- Hood of a small quadcopter: covers the electronics and carries camera, video transmitter and antenna. 10,000 a year; crashes often, above freezing.
- Datum: centre of the frame's top face, nose toward -y.
- Two posts at (±23, 0), tops at z = 5, M2 screws from above.
- Camera pivot along x at y = -10.5, z = 20.2. The mount's 4 mm trunnions end at x = ±8.8; 1.6 x 4 mm screws from outside clamp them. The 11.5 mm lens reaches 8.2 mm from the pivot and tilts 12 to 45 degrees up.
- Transmitter's top face at z = 9.8; 1.4 mm screws from below at (±14.6, -1) and (5.6, 7.2).
- Antenna cable, 1.8 mm, leaves rearward at x = 0, z = 11.2 and must not swing.
- Three motor wires run in side by side along each diagonal, up to z = 5.8.
- Propellers sweep 23.8 mm around (±35.4, ±35.4).
- Load: 5 g carried at 60 m/s², plus knocks.

The hood must flex in a crash and still locate a camera, a board and a cable, so it is moulded in PP with a 0.8 mm wall. Every inner feature runs up into the roof, so the core draws straight down. Only the antenna cable's hole is undercut, by 0.2 mm a side above its throat; there the warm PP must spring off the core.

Two 1 mm ears sit on the posts. The skin rises into a tall hood over the camera and narrows to a spout at the rear, staying about 9 mm from the propellers.

At the pivot, a sunken seat on each side brings the wall in to the trunnion, so the screw clamps wall against mount and friction holds the tilt. Two small ribs per side line the trunnion up with its hole. These recesses and the lens opening need three slides.

Three 3 mm bosses with 1.1 mm pilots take the transmitter. The 1.8 mm cable snaps through a 1.4 mm throat in a rib across the spout. Arches in the rim clear the motor wires.

The model, in CadQuery:

```python
"""Canopy. The origin lies 6.2 mm below the brief's datum, so heights here are 6.2 more than in the brief."""

import math
import cadquery as cq

GRIP_T = 3
STRAP_T = 1.2
PLATE_Z, PLATE_T = GRIP_T + STRAP_T, 2
DECK = PLATE_Z + PLATE_T
ARMS = {"front left": -45, "rear left": 45, "rear right": 135, "front right": -135}
POST_X = 23
POST_H = 5
RIM_Z, WALL, SKIRT_Z = DECK + POST_H, 0.8, DECK + 2
CANOPY_RIBS = [
    [(0, -25, 8.2), (0.9, -25, 8.2), (1.8, -25, 8.2), (2.5, -24.9, 8.2), (3.1, -24.8, 8.2), (3.8, -24.7, 8.2), (4.4, -24.6, 8.2), (5.1, -24.4, 8.2)],
    [(0, -24.4, 12.2), (1.2, -24.3, 12.2), (2.3, -24, 12), (3.3, -23.6, 11.7), (4.1, -23.1, 11.2), (4.9, -22.7, 10.4), (5.7, -22.3, 9.4), (6.4, -22.2, 8.2)],
    [(0, -21.8, 15.9), (1.8, -21.7, 15.9), (3.3, -21.4, 15.5), (4.6, -20.8, 14.8), (5.6, -20.1, 13.5), (6.3, -19.7, 12.1), (6.9, -19.4, 10.1), (7.6, -19.3, 8.2)],
    [(0, -19.6, 22.2), (2.5, -19.5, 22.1), (4.7, -19.2, 21.6), (6.1, -18.3, 20.1), (7.2, -17.4, 17.5), (8.1, -16.7, 14.6), (8.6, -16.4, 11.6), (9.2, -16.2, 8.2)],
    [(0, -17.7, 30.4), (3.5, -17.7, 30.2), (6.4, -17.5, 29.1), (8, -16, 26.6), (9.1, -14.7, 22.5), (10, -13.9, 18), (10.6, -13.4, 13.1), (11.2, -13.2, 8.2)],
    [(0, -15.4, 38.1), (3.9, -15.5, 37.3), (7, -15.1, 34.1), (9.8, -13.2, 29.3), (11.1, -11.7, 22.6), (12.2, -11, 19.1), (13.3, -10.6, 15.1), (14, -10.6, 8.2)],
    [(0, -10.5, 38.5), (4, -10.4, 38.1), (8.2, -10.2, 35.3), (11.5, -9.5, 30.3), (12.6, -8.2, 21), (15.3, -7.7, 18.9), (16.8, -7.5, 15.1), (17.8, -7.5, 8.2)],
    [(0, -5.8, 38.8), (4.7, -5.8, 38.6), (9.5, -5.8, 36.1), (12.9, -5.4, 30.4), (13.2, -4.7, 21.7), (16.8, -4.4, 19.5), (19.3, -4.1, 15.5), (20.6, -3.7, 8.2)],
    [(0, -2.8, 38.8), (4.9, -2.8, 38.7), (10, -2.8, 36), (13.2, -2.2, 30), (13.4, -1.5, 22.4), (17.1, -0.8, 19.9), (20, -0.2, 15.7), (21.3, 0.6, 8.2)],
    [(0, -0.9, 37.7), (4.8, -0.9, 37.4), (9.7, -0.9, 34.7), (12.8, -0.4, 29.1), (13.3, 0.6, 21.7), (16.6, 1.7, 19), (19.2, 2.8, 14.9), (20.6, 3.9, 8.2)],
    [(0, 2.9, 32.4), (3.7, 2.9, 32.1), (7.4, 2.8, 30), (10, 2.9, 26.1), (11.5, 3.5, 20.6), (13.3, 4.7, 17), (15.2, 5.8, 13.9), (16.5, 7.2, 8.2)],
    [(0, 7.9, 26.1), (2.8, 7.9, 25.9), (5.3, 7.8, 24.3), (7.1, 7.8, 21.8), (8.5, 8.1, 18.9), (9.5, 8.5, 15.9), (10.4, 9.2, 12.4), (11.2, 10, 8.2)],
    [(0, 13, 22.5), (2, 13, 22.3), (3.7, 13, 21.1), (4.8, 12.9, 19.2), (5.7, 12.9, 16.9), (6.4, 12.9, 14.4), (6.9, 13, 11.5), (7.5, 13.3, 8.2)],
    [(0, 18.6, 20.3), (1.4, 18.6, 20.1), (2.6, 18.4, 19.2), (3.5, 18.2, 17.8), (4.4, 18, 16), (5, 17.9, 13.9), (5.4, 17.7, 11.4), (5.9, 17.7, 8.2)],
    [(0, 23.3, 19.3), (1.2, 23.3, 19.1), (2.4, 23.3, 18.4), (3.4, 23.1, 17.2), (4.2, 23, 15.6), (4.9, 22.9, 13.8), (5.3, 22.9, 11.3), (5.6, 22.8, 8.2)],
    [(0, 28, 18.7), (1.2, 28, 18.5), (2.4, 28, 17.8), (3.4, 28, 16.8), (4.2, 28, 15.3), (4.9, 27.8, 13.7), (5.3, 27.4, 11.2), (5.6, 27, 8.2)],
    [(0, 33, 8.2), (0.8, 33, 8.2), (1.6, 33, 8.2), (2.4, 33, 8.2), (3.2, 33, 8.2), (4, 32.8, 8.2), (4.8, 32.5, 8.2), (5.6, 32, 8.2)]]
SPOUT_CUT = [(14.5, 10.2), (21.4, 14.2), (23.2, 21.2), (36, 21.2), (36, 10.2)]  # (y, z) of what is cut from the tail
ARCH_SPAN, FRONT_ARCH, REAR_ARCH = 13, 0.85, 1.3  # over each motor's wires
EAR_R, EAR_T, EAR_ROOT = 3.5, 1, (15, 7.6)
EAR_CLEAR, PIVOT_CLEAR = 2.3, 1.8
EAR_HOLES = [(x, 0) for x in (POST_X, -POST_X)]
PIVOT_Y = -10.5
PIVOT_Z = 26.4
OPENING_W, OPENING_Y, OPENING_SILL, OPENING_BROW, BROW_ANGLE = 13.3, -12.5, 22.5, 36.3, 20
RECESS_D = 5
RECESS_X = 9.6
CHEEK_X = RECESS_X - WALL
SEAT_RIB_H, SEAT_PLAY = 1.2, 0.05  # ribs on the cheeks, against which the trunnions line up with their screws
DIMPLE_D, DIMPLE_Y, DIMPLE_Z = 1.4, -3, 38.3  # the small flat in the crown
VTX_HOLES, VTX_BOSS_D, VTX_PILOT, VTX_PILOT_L = [(14.6, -1), (-14.6, -1), (5.6, 7.2)], 3, 1.1, 10
TRUNNION_D = 4
VTX_Z = DECK + 9
VTX_T = 0.8
VTX_TOP = VTX_Z + VTX_T
ANTENNA_Z = 17.4
COAX_D = 1.8
SADDLE_Y, SADDLE_Z, SADDLE_T, SADDLE_THROAT = 20, ANTENNA_Z - 2, 1, 1.4  # the rib in the spout, whose keyhole the antenna's cable snaps into
LEAN = math.tan(math.radians(0.6))  # draft of the inner features


def turned(profile):
    """The solid that (radius, z) points sweep about z."""
    return cq.Workplane("XZ").polyline(profile).close().revolve(360, (0, 0, 0), (0, 1, 0))


def drafted_rib(length, width, height):
    """A rib that widens upwards on all sides."""
    grown = 2 * height * LEAN
    return (
        cq.Workplane("XY")
        .rect(length, width)
        .workplane(offset=height)
        .rect(length + grown, width + grown)
        .loft()
    )


def smoothed(row):
    """Twice as many control points for the same cubic spline."""
    return [row[0], *(p for a, b, c in zip(row, row[1:], row[2:]) for p in ((a + b) * 0.5, (a + b * 6 + c) * 0.125)), (row[-2] + row[-1]) * 0.5, row[-1]]


def dome(wall=0):
    """The solid under the canopy's skin, or under a surface that lies this far inside it."""
    net = [[cq.Vector(-x, y, z) for x, y, z in rib[:0:-1]] + [cq.Vector(*p) for p in rib] for rib in CANOPY_RIBS]
    for _ in range(4):
        net = list(zip(*map(smoothed, net)))
    last_i, last_j = len(net) - 1, len(net[0]) - 1

    def inside(i, j):
        normal = (net[i][min(j + 1, last_j)] - net[i][max(j - 1, 0)]).cross(net[min(i + 1, last_i)][j] - net[max(i - 1, 0)][j]).normalized()
        p = net[i][j] - normal * wall
        return cq.Vector(p.x, p.y, p.z + normal.z * wall * max(0, 1 - (net[i][j].z - SKIRT_Z) / 2))

    skin = cq.Face.makeSplineApprox([[inside(i, j) for j in range(last_j + 1)] for i in range(last_i + 1)], tol=0.02, minDeg=3)
    shell = cq.Shell.makeShell([skin, cq.Face.makeFromWires(skin.outerWire())])
    return cq.Workplane(obj=cq.Solid.makeSolid(shell).fix())


def rim_cuts():
    """What is taken from the canopy's lower edge: all below the rim, the open spout and the arches over the wires."""
    cuts = cq.Workplane("XY").box(70, 80, RIM_Z, centered=(True, True, False))
    cuts = cuts.union(cq.Workplane("YZ").polyline(SPOUT_CUT).close().extrude(8, both=True))
    for angle in ARMS.values():
        half, rise = ARCH_SPAN / 2, REAR_ARCH if angle > 0 else FRONT_ARCH
        arch = (
            cq.Workplane("YZ", origin=(11, 0, RIM_Z))
            .moveTo(half, 0)
            .threePointArc((0, rise), (-half, 0))
            .lineTo(-half, -1)
            .lineTo(half, -1)
            .close()
            .extrude(9)
        )
        cuts = cuts.union(arch.rotate((0, 0, 0), (0, 0, 1), angle))
    return cuts


def ears():
    x, y = EAR_ROOT
    # the front flank runs from the root tangentially onto the round tip
    angle = math.atan2(-y, x - POST_X) + math.acos(EAR_R / math.hypot(x - POST_X, y))
    tip_x, tip_y = POST_X + EAR_R * math.cos(angle), EAR_R * math.sin(angle)
    return (
        cq.Workplane("XY", origin=(0, 0, RIM_Z))
        .moveTo(x, -y)
        .lineTo(tip_x, tip_y)
        .threePointArc((POST_X + EAR_R, 0), (tip_x, -tip_y))
        .lineTo(x, y - 2)
        .close()
        .extrude(EAR_T)
        .mirror("YZ", union=True)
    )


def lens_opening():
    sections = []
    for ahead in (0, 30):
        draft = ahead * math.tan(math.radians(1))
        sill, brow = OPENING_SILL - draft, OPENING_BROW + ahead * math.tan(math.radians(BROW_ANGLE))
        section = cq.Workplane("XZ", origin=(0, OPENING_Y - ahead, (sill + brow) / 2)).slot2D(brow - sill, OPENING_W + 2 * draft, 90)
        sections.append(section.val())
    return cq.Workplane(obj=cq.Solid.makeLoft(sections))


def pivot_recess(side):
    r, hole = RECESS_D / 2, PIVOT_CLEAR / 2
    return (
        turned([(0, CHEEK_X - 0.1), (hole, CHEEK_X - 0.1), (hole, RECESS_X), (r, RECESS_X), (r + 0.6, 40), (0, 40)])
        .rotate((0, 0, 0), (0, 1, 0), 90 * side)
        .translate((0, PIVOT_Y, PIVOT_Z))
    )


def vtx_boss(x, y):
    """A boss with a web that runs outwards to the skin."""
    side = 1 if x > 0 else -1
    sections = []
    for height in (0, 12):
        grown = height * LEAN
        r, half, end = VTX_BOSS_D / 2 + grown, WALL / 2 + grown, side * (6 + grown)
        root = side * math.sqrt(r ** 2 - half ** 2)
        section = (
            cq.Workplane("XY", origin=(x, y, VTX_TOP + height))
            .moveTo(root, -half)
            .lineTo(end, -half)
            .lineTo(end, half)
            .lineTo(root, half)
            .threePointArc((-side * r, 0), (root, -half))
            .close()
        )
        sections.append(section.val())
    return cq.Workplane(obj=cq.Solid.makeLoft(sections))


def inner_features():
    """Cheeks and seats for the camera mount and bosses for the transmitter, run up into the roof so that the core draws."""
    r = RECESS_D / 2 + WALL
    features = (
        cq.Workplane("YZ", origin=(CHEEK_X - 1, 0, 0))
        .moveTo(PIVOT_Y - r, PIVOT_Z)
        .threePointArc((PIVOT_Y, PIVOT_Z - r), (PIVOT_Y + r, PIVOT_Z))
        .lineTo(PIVOT_Y + r + 0.3, PIVOT_Z + 14)
        .lineTo(PIVOT_Y - r - 0.3, PIVOT_Z + 14)
        .close()
        .extrude(7)
    )
    cheek_plane = cq.Plane(origin=(CHEEK_X, 0, PIVOT_Z + TRUNNION_D / 2), xDir=(0, 1, 0), normal=(1, 0, LEAN))
    features = features.intersect(cq.Workplane(cheek_plane).rect(60, 60).extrude(20))
    seat = TRUNNION_D / 2 + SEAT_PLAY
    for ahead, above in ((0, seat), (seat + WALL / 2, -1)):  # pushed forward along the lens, each trunnion stops under one rib and behind the other
        rib = drafted_rib(3, WALL, 12).translate((CHEEK_X - SEAT_RIB_H + 3 / 2, PIVOT_Y - ahead, PIVOT_Z + above))
        features = features.union(rib)
    features = features.mirror("YZ", union=True)
    for x, y in VTX_HOLES:
        features = features.union(vtx_boss(x, y))
    return features


def vtx_pilots():
    pilot = turned([(0, -0.5), (VTX_PILOT / 2 + 0.2, -0.5), (VTX_PILOT / 2 + 0.2, 0), (VTX_PILOT / 2, 0.3), (VTX_PILOT / 2, VTX_PILOT_L), (0, VTX_PILOT_L)])
    pilots = cq.Workplane("XY")
    for x, y in VTX_HOLES:
        pilots = pilots.add(pilot.translate((x, y, VTX_TOP)))
    return pilots.combine()


def antenna_saddle():
    """A rib across the spout takes knocks on the antenna off its plug, and keeps it from swinging into the propellers."""
    r, throat = COAX_D / 2, SADDLE_THROAT / 2
    barb = ANTENNA_Z - math.sqrt(r ** 2 - throat ** 2)
    keyhole = (
        cq.Workplane("XZ", origin=(0, SADDLE_Y, 0))
        .moveTo(throat, barb)
        .threePointArc((0, ANTENNA_Z + r), (-throat, barb))
        .lineTo(-throat, barb - 0.3)
        .lineTo(-r - 0.3, SADDLE_Z)
        .lineTo(r + 0.3, SADDLE_Z)
        .lineTo(throat, barb - 0.3)
        .close()
        .extrude(SADDLE_T, both=True)
    )
    return drafted_rib(12, SADDLE_T, 6).translate((0, SADDLE_Y, SADDLE_Z)).cut(keyhole)


def crown_dimple():
    return turned([(0, 0), (DIMPLE_D / 2, 0), (DIMPLE_D / 2 + 0.5, 2), (0, 2)]).translate((0, DIMPLE_Y, DIMPLE_Z))


def canopy_room():
    return dome(WALL).cut(inner_features().cut(vtx_pilots())).cut(antenna_saddle())


def make_canopy():
    return (
        dome()
        .cut(rim_cuts())
        .union(ears())
        .cut(canopy_room())
        .cut(lens_opening())
        .cut(pivot_recess(1))
        .cut(pivot_recess(-1))
        .cut(crown_dimple())
        .cut(cq.Workplane("XY", origin=(0, 0, RIM_Z)).pushPoints(EAR_HOLES).circle(EAR_CLEAR / 2).extrude(EAR_T))
    )


result = make_canopy()
```
